- Central body of a hand-launched flying wing; it joins the wings and houses motor mount, electronics and pack.
- Datum: x from the centre plane, y forward from the tail face, z up from the ground.
- Wings butt at x = ±87, leading edge y 193, z 13 to 34. Carbon tubes cross at y 16, z 21.8 (6 mm) and y 113, z 22 (4 mm).
- Motor axis z 23; its 39 x 32 mm mount closes the tail, and a box 24 wide and 15 high reaches 28 forward.
- Hatch and nose cap rest at z 36, held by 6 x 2 mm magnets at (±62, 75), (±62, 158), (±62, 177) and (±46, 211.2).
- Inside: tray 106 x 140 x 1.5 from y 57, and a 3 mm bulkhead, 118 wide, at y 197.
- On the bulkhead's front, at y 200: a camera 19 x 19 x 8, centred at z 30.5, and up to five steel trim weights a side, each 23 wide, 3 thick and 19 high, at x = ±27.5 from z 19.5.
- A 20 mm strap round the pack dips under the tray between y 164 and 197, down to z 12.8. Leads from each wing come in through its root between y 59 and 94.
- Loads: 20 N lift from each wing, 7 N thrust, belly landings on grass.
- Low mass matters, above all toward the tail.
- 6,000 a year.

The body has to take knocks and hold many inserts in place, so I mould it in bead foam; 6,000 a year carry the tool. The tray and bulkhead drop in from above, so the bay is one open pocket, 110 mm wide, with 1.5° of draft and its floor at z 14. That leaves 2 mm beside the tray for a lead.

Slides form the motor tunnel and the bores through the roots. The tube seats are 0.1 mm over size for glue. Stubs of the wing's own section run out to x = ±87, so each wing meets a matching face.

Two skids, 75 mm apart, stand 6 mm below the belly and take the landing. To save mass I sink hollows under and beside the tray and run others in from the roots; about 3 to 4 mm of belly remains under the middle one. Slots in the belly and under the tail let air through.

The model, in CadQuery:

```python
"""Pod."""

import math
import cadquery as cq


def sin(degrees):
    return math.sin(math.radians(degrees))


def cos(degrees):
    return math.cos(math.radians(degrees))


def tan(degrees):
    return math.tan(math.radians(degrees))


PLY = 3
GLUE = 0.05  # bond line round a seat
DRAFT = 1.5  # foam pockets
ROOT_X, TIP_X = 87, 387
ROOT_LEAD_Y = 193
LEAD_SWEEP, HINGE_SWEEP = 30, 16
LEAD_Z, LEAD_R = 21.5, 3  # centre and radius of the leading edge
FLANK, FLANK_UP, FLANK_DOWN = 10, 15, 10  # flats behind the radius: width and angles
CREST = 0.28  # thickest place, as a share of the chord
CREST_Z, KEEL_Z = (34, 30), (13, 15)  # top and underside there, at root and tip
FLAT_AHEAD = 12  # top and underside are plane from this far ahead of the hinge
TOP_SLOPE, UNDER_SLOPE = 2.5, 3
HORN_X, HORN_Y, HINGE_Z = 193.5, -56, 25
ELEVON_CHORD, TRAIL_T = 37.5, 3
HINGE_T = TRAIL_T + ELEVON_CHORD * (tan(TOP_SLOPE) + tan(UNDER_SLOPE))
POD_LENGTH = 223
POD_ROWS = [
    (-5, 31, (36, 29.5), (50, 29), (57, 27.5), (64, 25), (66, 17), (58, 14.5)),
    (20, 38, (35, 35), (56, 33.5), (66, 30), (74, 27), (78, 16), (66, 10.5)),
    (45, 45.5, (33, 42), (63, 39), (72, 32.5), (80, 29.5), (82, 15), (69, 7.5)),
    (70, 53, (31, 49.5), (63, 44.5), (72, 34), (81, 31.5), (83, 14.5), (71, 6.5)),
    (95, 61, (30, 57), (61, 51), (72, 35), (81, 32.5), (83, 14.5), (72, 6)),
    (120, 65, (30, 61), (59, 56), (72, 35), (81, 33), (84, 14.5), (73, 6)),
    (145, 66, (32, 61.5), (60, 57), (72, 34.5), (81, 32), (85, 15), (74, 6)),
    (168, 64, (36, 60), (63, 55), (72, 33), (81, 29), (84, 16.5), (73, 7)),
    (189, 58, (41, 54), (64, 48), (70, 30), (75, 24), (76, 19), (66, 9)),
    (209, 49, (46, 45), (61, 40), (65, 28), (67, 23), (67, 20), (55, 14)),
    (228, 39, (51, 37), (57, 34), (59, 26), (60, 23), (60, 21), (46, 20.5)),
]
PANEL_STEP = 1  # the centre panel lies this much under its neighbours
STUB_X = 50  # the wing's section runs into the pod to here
NOSE_PLAN = [(24, POD_LENGTH), (48, 217.5), (60, 210)]
SKID_X = 37.5
SKID_ROWS = [(62, 6, 7.5), (79, 11, 4), (99, 13, 1.5), (119, 13, 0.2), (139, 13, 0), (159, 13, 0.6), (179, 12, 3.5), (200, 6, 12)]  # y, half width inside the belly, z of the runner
MOTOR_Z = 23
BOSS_W, BOSS_H, BOSS_CORNER, BOSS_LENGTH = 39, 32, 7.5, 47
SEAM_Z = 36  # hatch and nose cap lie on the pod here
HATCH_REAR_Y = 30
CHEVRON = 20
TAIL_LINE = [(21, 12.5), (35, 18)]  # seam from the motor's boss across the centre panel
MARK_W = 1.2
MARK_DEPTH = 1
NOSE_LINES_X = (-28, 37)  # upright knife lines in the pod's nose
WINDOW = [(9, 205), (15, POD_LENGTH + 1)]  # half plan of the camera's window
WINDOW_Z = (23, 37.5)
STRAP_SLOTS_Y, STRAP_SLOT = (131, 167), (22, 3)  # through the belly
NOSE_SLOTS_X, NOSE_SLOT_Y, NOSE_SLOT = (-19, 30), 201, (3, 16)
OUTLET_X, OUTLET_W, OUTLETS = 5, 4, [(11, 35), (40, 58)]  # air outlets under the tail: from y, to y
BAND_Y, BAND_W, BAND_DEPTH = 142, 8, 0.5  # shallow band across the belly
BELLY_LINE_Y = 120  # seam from each skid to the root
FLOOR_Z = 14
BAY_HALF, BAY_REAR_Y, BAY_FRONT_Y, BAY_R = 55, 34, 204.5, (6, 2)  # its rear wall follows the hatch's chevron; rear and front corners
BULKHEAD_Y, BULKHEAD_Z, BULKHEAD_HALF, BULKHEAD_NOTCH = 197, 15, 59, (45, 23)  # its back and foot; its ends stand in the walls, above notches for air and the camera's lead
NOSE_Y = BULKHEAD_Y + PLY
NOSE_FLOOR_Z = 16.4  # ahead of the bulkhead
TUNNEL = [(PLY, MOTOR_Z, 24.7, 25, 4.5), (40, 22.8, 24, 17.6, 1.2)]  # for the motor box: y, z, width, height, corner
WIRE_WAY_X, WIRE_WAY = 44, [(50.5, 17.7, 27.3), (80, 16.8, 29.4), (107, 16.4, 30)]  # through each root: from x; y, floor, roof
FLOOR_HOLLOW_Z, FLOOR_HOLLOW = 10, ((-19.3, 19.3), (62, 160))  # under the tray: x and y
SIDE_HOLLOWS_X, SIDE_HOLLOWS_Y = (23, 66), [(81.5, 105.5), (118.5, 151.5)]  # beside it, and up through the walls between the magnets
ROOT_HOLLOWS = [
    [(ROOT_X + 1, [(22.5, 18.9, 24.9), (47, 17.8, 27)]), (52, [(22.9, 19.3, 24.5), (46.6, 18.2, 26.6)]), (16, [(23.3, 19.7, 24.1), (36, 19, 25.2)])],
    [(ROOT_X + 1, [(118.5, 16, 30.4), (150, 16.9, 29.2), (176, 19.4, 24.7)]), (58.5, [(118.8, 16.3, 30.1), (150, 17.2, 28.9), (175.7, 19.7, 24.4)])],
]
MAGNET_D, MAGNET_T, MAGNET_X, MAGNETS_Y = 6, 2, 62, (75, 158)  # 6 N a pair
CAP_MAGNETS_AT = [(MAGNET_X, 177), (46, 211.2)]
CAMERA_Z = 30.5
CAMERA_W = 19
CAMERA_T = 8
STRAP_W = 20
STRAP_BRIDGE_Y, STRAP_WAY_Z = (168.5, 180), 11.5  # the strap runs fore and aft round the pack and this bridge of the tray
WEIGHT_X = 27.5
WEIGHT_Z = 19.5
WEIGHT_POCKET = (24, 15.5)
SPAR_Y = 16
SPAR_Z = 21.8
SPAR_D = 6
JOINER_Y = 113
JOINER_D = 4
PANEL_Z = 20  # the underside panels are glued to the wings here, and shut the spars in
JOINER_Z = PANEL_Z + JOINER_D / 2
NUT_SLOT = (38.4, 4.4, 5)
CHEEK_X = 9
PLY_PLAY = 0.3


def lead_y(x):
    return ROOT_LEAD_Y - (x - ROOT_X) * tan(LEAD_SWEEP)


def hinge_y(x):
    return HORN_Y - (x - HORN_X) * tan(HINGE_SWEEP)


def top_z(v):
    """The plane rear part of the wing's top, v ahead of the hinge."""
    return HINGE_Z + v * tan(TOP_SLOPE)


def under_z(v):
    return HINGE_Z - HINGE_T - v * tan(UNDER_SLOPE)


def both(points):
    """A closed outline from its right half."""
    return [*points, *[(-x, y) for x, y in reversed(points) if x]]


def level(z):
    return cq.Plane.named("XY", (0, 0, z))


def across(y):
    """The plane across the pod at y, as x and z; it faces aft."""
    return cq.Plane.named("XZ", (0, y, 0))


def along(x):
    """The plane along the pod at x, as y and z."""
    return cq.Plane.named("YZ", (x, 0, 0))


def outline(points, plane):
    """A polygon on a plane, facing the way the plane does."""
    turn = sum(a[0] * b[1] - b[0] * a[1] for a, b in zip(points, [*points[1:], points[0]]))
    corners = [plane.toWorldCoords(p) for p in (points if turn > 0 else points[::-1])]
    return cq.Workplane(plane).newObject([cq.Wire.makePolygon(corners, close=True)]).toPending()


def curves(rows, plane):
    """Lines and Bezier curves on a plane, from their points."""
    rows = [[plane.toWorldCoords(p) for p in row] for row in rows]
    return [cq.Edge.makeLine(*row) if len(row) == 2 else cq.Edge.makeBezier(row) for row in rows]


def loft(sections, ruled=False):
    return cq.Workplane(obj=cq.Solid.makeLoft([section.val() for section in sections], ruled))


def drafted(plan, amount, taper):
    """An extrusion with drafted walls that keeps sharp corners sharp."""
    start = plan.val()
    end = start.offset2D(-abs(amount) * tan(taper), "intersection")[0]
    return cq.Workplane(obj=cq.Solid.makeLoft([start, end.translate(plan.plane.zDir * amount)]))


def aerofoil(x):
    """The wing's section at x: a round nose between two flats, a crest and a keel, and a plane wedge to the trailing edge."""
    share = (x - ROOT_X) / (TIP_X - ROOT_X)
    lead, trail, flat = lead_y(x), hinge_y(x) - ELEVON_CHORD / cos(HINGE_SWEEP), hinge_y(x) + FLAT_AHEAD / cos(HINGE_SWEEP)
    crest = lead - CREST * (lead - trail)
    behind = lambda n, z: (lead - n / cos(LEAD_SWEEP), z)
    sides = []
    for angle, side, (root, tip), rear in ((FLANK_UP, 1, CREST_Z, top_z), (FLANK_DOWN, -1, KEEL_Z, under_z)):
        n, z, peak = LEAD_R * (1 - sin(angle)), LEAD_Z + side * LEAD_R * cos(angle), root + share * (tip - root)
        flank = lambda way: behind(n + way * cos(angle), z + side * way * sin(angle))
        rise = 0.6 * abs(peak - flank(FLANK)[1]) / sin(angle)
        run = crest - flat
        sides.append([
            [flank(0), flank(FLANK)],
            [flank(FLANK), flank(FLANK + rise), (crest + 0.4 * (flank(FLANK)[0] - crest), peak), (crest, peak)],
            [(crest, peak), (crest - 0.4 * run, peak), (flat + 0.25 * run, rear(FLAT_AHEAD + 0.25 * run * cos(HINGE_SWEEP))), (flat, rear(FLAT_AHEAD))],
            [(flat, rear(FLAT_AHEAD)), (trail, rear(-ELEVON_CHORD))],
        ])
    top, under = sides
    rows = [*top, [top[-1][-1], under[-1][-1]], *[row[::-1] for row in reversed(under)]]
    # the round leading edge, cut at its sweep
    nose = cq.Edge.makeEllipse(
        LEAD_R / cos(LEAD_SWEEP),
        LEAD_R,
        pnt=cq.Vector(x, *behind(LEAD_R, LEAD_Z)),
        dir=cq.Vector(1, 0, 0),
        xdir=cq.Vector(0, 1, 0),
        angle1=FLANK_DOWN - 90,
        angle2=90 - FLANK_UP,
        sense=1,
    )
    return cq.Workplane(obj=cq.Wire.assembleEdges([*curves(rows, along(x)), nose]))


def wing_form(start, end):
    return loft([aerofoil(start), aerofoil(end)], ruled=True)


def pod_section(y, crown, panel, shoulder, knee, foot, chine, belly):
    return outline(both([(0, crown), panel, (panel[0] + PANEL_STEP, panel[1] + PANEL_STEP), shoulder, knee, foot, chine, belly]), across(y))


def octagon(width, height, corner, plane):
    w, h = width / 2, height / 2
    return outline(both([(w - corner, h), (w, h - corner), (w, corner - h), (w - corner, -h)]), plane)


def on_thrust_line(y, z=MOTOR_Z):
    return cq.Plane(origin=(0, y, z), xDir=(1, 0, 0), normal=(0, -1, 0))


def skid_section(y, half, runner):
    top = FLOOR_Z + 1
    pull = runner - (top - runner) / 3
    rows = [
        [(SKID_X - half, top), (SKID_X - half * 0.15, pull), (SKID_X + half * 0.15, pull), (SKID_X + half, top)],
        [(SKID_X + half, top), (SKID_X - half, top)],
    ]
    return cq.Workplane(obj=cq.Wire.assembleEdges(curves(rows, across(y))))


def body_form():
    """The faceted body between tail face and nose."""
    x1, y1 = ROOT_X + 10, lead_y(ROOT_X + 10) + 6
    plan = outline(both([*NOSE_PLAN, (x1, y1), (x1, 0)]), level(0))
    return loft([pod_section(*row) for row in POD_ROWS]).intersect(plan.extrude(80))


def pod_skin():
    """The body with its wing stubs, skids and motor boss."""
    behind_tail = outline([(0, 0), (ROOT_X + 5, 0), (ROOT_X + 5, -100), (0, -100)], level(0)).extrude(50)
    side = wing_form(STUB_X, ROOT_X).cut(behind_tail)
    skid = loft([skid_section(*row) for row in SKID_ROWS])
    pod = body_form()
    for half in (side, skid):
        pod = pod.union(half).union(half.mirror("YZ"))
    boss = loft([octagon(BOSS_W, BOSS_H, BOSS_CORNER, on_thrust_line(0)), octagon(BOSS_W - 7, BOSS_H, BOSS_CORNER - 1, on_thrust_line(BOSS_LENGTH))], ruled=True)
    return pod.union(boss)


def chevron(y, angle, half):
    """A line across the pod that runs forward from y on the centre line."""
    return [(-half, y + half * tan(angle)), (0, y), (half, y + half * tan(angle))]


def pad(x, y, size, z, radius=0):
    """A level rectangle about x and y at height z."""
    plan = cq.Workplane("XY", origin=(x, y, z))
    if radius:
        return plan.rect(size[0] - 2 * radius, size[1] - 2 * radius).offset2D(radius)
    return plan.rect(*size)


def slot(x, y, size, z):
    """A level slot with round ends, size along x and y."""
    return cq.Workplane("XY", origin=(x, y, z)).slot2D(max(size), min(size), 0 if size[0] > size[1] else 90)


def bore(y, z, diameter, start, end):
    """The glued seat of a spar, along x."""
    return cq.Workplane("YZ", origin=(start, y, z)).circle(diameter / 2 + GLUE).extrude(end - start)


def between(x, y, z, radius=0):
    """A level rectangle between two values of x and two of y."""
    return pad(sum(x) / 2, sum(y) / 2, (x[1] - x[0], y[1] - y[0]), z, radius)


def seam(start, end):
    """A groove in the body's top along a line in plan."""
    (x0, y0), (x1, y1) = start, end
    length, angle = math.hypot(x1 - x0, y1 - y0), math.degrees(math.atan2(y1 - y0, x1 - x0))
    return (
        cq.Workplane("XY", origin=((x0 + x1) / 2, (y0 + y1) / 2, MOTOR_Z + 5))
        .slot2D(length + MARK_W, MARK_W, angle)
        .extrude(45)
        .cut(body_form().translate((0, 0, -MARK_DEPTH)))
    )


MAGNETS = [(side * MAGNET_X, y) for y in MAGNETS_Y for side in (1, -1)]
CAP_MAGNETS = [(side * x, y) for x, y in CAP_MAGNETS_AT for side in (1, -1)]


def tunnel():
    """The way for the motor box from the tail face to the bay, the firewall's seat and the room for its nuts."""
    way = loft([octagon(*row[2:], on_thrust_line(*row[:2])) for row in TUNNEL], ruled=True)
    firewall = cq.Workplane(on_thrust_line(PLY)).rect(BOSS_W + PLY_PLAY, BOSS_H + 2).extrude(PLY)
    nuts = cq.Workplane(on_thrust_line(PLY)).rect(*NUT_SLOT[:2]).extrude(-NUT_SLOT[2])
    return way.union(firewall).union(nuts)


def between_heights(rows, x):
    """A section at x from rows of y, floor and roof."""
    return outline([*[(y, floor) for y, floor, _ in rows], *[(y, roof) for y, _, roof in reversed(rows)]], along(x))


def root_bores():
    """Spar bores, wire way and hollows in the right root."""
    end = ROOT_X + 1
    bores = (
        bore(SPAR_Y, SPAR_Z, SPAR_D, CHEEK_X + PLY, end)
        .union(bore(JOINER_Y, JOINER_Z, JOINER_D, BAY_HALF - 1, end))
        .union(drafted(between_heights(WIRE_WAY, end), WIRE_WAY_X - end, 0.5))
    )
    for hollow in ROOT_HOLLOWS:
        bores = bores.union(loft([between_heights(rows, x) for x, rows in hollow], ruled=True))
    return bores


def camera_seat(z):
    return pad(0, NOSE_Y + CAMERA_T / 2, (CAMERA_W + 2 * GLUE, CAMERA_T + 2 * GLUE), z)


def weight_pockets(z):
    return [pad(side * WEIGHT_X, NOSE_Y + WEIGHT_POCKET[1] / 2, WEIGHT_POCKET, z) for side in (1, -1)]


def side_hollows(z):
    return [between(sorted(side * x for x in SIDE_HOLLOWS_X), y, z, 5) for y in SIDE_HOLLOWS_Y for side in (1, -1)]


def bay_plan(z):
    rear = chevron(BAY_REAR_Y, CHEVRON, BAY_HALF)
    plan = outline([*rear, (BAY_HALF, BAY_FRONT_Y), (-BAY_HALF, BAY_FRONT_Y)], level(z))
    wire = plan.val()
    wire = wire.fillet2D(BAY_R[0], sorted(wire.Vertices(), key=lambda v: v.Y)[1:3])
    wire = wire.fillet2D(BAY_R[1], sorted(wire.Vertices(), key=lambda v: v.Y)[-2:])
    return plan.newObject([wire])


def pod_rooms():
    """All that is sunk into the pod from above."""
    deep, strap_rear = SEAM_Z, STRAP_SLOTS_Y[1] - STRAP_SLOT[1]
    strap_way = [(strap_rear, FLOOR_Z + 1), (strap_rear, STRAP_WAY_Z), (STRAP_BRIDGE_Y[1], STRAP_WAY_Z), (BULKHEAD_Y - 1, FLOOR_Z - 0.3), (BULKHEAD_Y - 1, FLOOR_Z + 1)]
    rooms = drafted(bay_plan(FLOOR_Z), deep, -DRAFT)
    for y, z in ((BULKHEAD_Y, BULKHEAD_Z), (NOSE_Y, NOSE_FLOOR_Z)):  # the floor steps up with the belly
        rooms = rooms.cut(between((-ROOT_X, ROOT_X), (y, POD_LENGTH), z).extrude(-z))
    rooms = rooms.union(between((-BULKHEAD_HALF - GLUE, BULKHEAD_HALF + GLUE), (BULKHEAD_Y - GLUE, NOSE_Y + GLUE), BULKHEAD_NOTCH[1]).extrude(deep))
    for pocket in weight_pockets(WEIGHT_Z):
        rooms = rooms.union(drafted(pocket, deep, -1))
    rooms = rooms.union(camera_seat(CAMERA_Z - CAMERA_W / 2).extrude(deep))
    rooms = rooms.union(outline(both([(WINDOW[0][0], WINDOW[0][1] - 1), WINDOW[1]]), level(WINDOW_Z[0])).extrude(deep))
    for hollow in [between(*FLOOR_HOLLOW, FLOOR_HOLLOW_Z, 4), *side_hollows(FLOOR_HOLLOW_Z)]:
        rooms = rooms.union(drafted(hollow, deep, -1))
    return rooms.union(outline(strap_way, along(0)).extrude(STRAP_W / 2 + 2, both=True))


def belly_band(y, width):
    """A shallow band from each skid over the belly and the chine."""
    (chine_x, chine_z), (belly_x, belly_z) = min(POD_ROWS, key=lambda row: abs(row[0] - y))[6:]
    start, end, floor = SKID_X + 10, ROOT_X - 8, belly_z + BAND_DEPTH
    edge = [(end, 0), (end, floor + (end - belly_x) * (chine_z - belly_z) / (chine_x - belly_x)), (belly_x, floor), (start, floor), (start, 0)]
    return outline(edge, across(y)).extrude(width / 2, both=True).mirror("YZ", union=True)


def make_pod():
    (x0, y0), (x1, y1) = NOSE_PLAN[:2]
    pod = (
        pod_skin()
        .cut(belly_band(BAND_Y, BAND_W))
        .cut(pad(0, BAND_Y, (2 * SKID_X - 20, BAND_W), 0).extrude(POD_ROWS[6][7][1] + BAND_DEPTH))
        .cut(belly_band(BELLY_LINE_Y, MARK_W))
    )
    for side in (1, -1):
        pod = pod.cut(seam(*[(side * x, y) for x, y in TAIL_LINE]))
    for x in NOSE_LINES_X:
        line = pad(x, y0 + (y1 - y0) * (abs(x) - x0) / (x1 - x0), (MARK_W, 2 * MARK_DEPTH), LEAD_Z)
        pod = pod.cut(drafted(line, SEAM_Z - LEAD_Z, -0.5))
    pod = pod.cut(outline([*chevron(HATCH_REAR_Y, CHEVRON, 80), (80, 240), (-80, 240)], level(SEAM_Z)).extrude(40))  # seat of hatch and nose cap
    bores = root_bores()
    pod = pod.cut(pod_rooms()).cut(tunnel()).cut(bores).cut(bores.mirror("YZ"))
    pod = pod.cut(cq.Workplane(level(SEAM_Z)).pushPoints(MAGNETS + CAP_MAGNETS).circle(MAGNET_D / 2 + GLUE).extrude(MAGNET_T, both=True))
    for y in STRAP_SLOTS_Y:
        pod = pod.cut(drafted(slot(0, y, STRAP_SLOT, FLOOR_Z + 1), -FLOOR_Z, -DRAFT))
    for x in NOSE_SLOTS_X:
        pod = pod.cut(drafted(slot(x, NOSE_SLOT_Y, NOSE_SLOT, WEIGHT_Z + 0.5), -WEIGHT_Z, -1))
    for start, end in OUTLETS:
        for side in (1, -1):
            pod = pod.cut(drafted(slot(side * OUTLET_X, (start + end) / 2, (OUTLET_W, end - start), FLOOR_Z + 1), -FLOOR_Z, -DRAFT))
    return pod


result = make_pod()
```
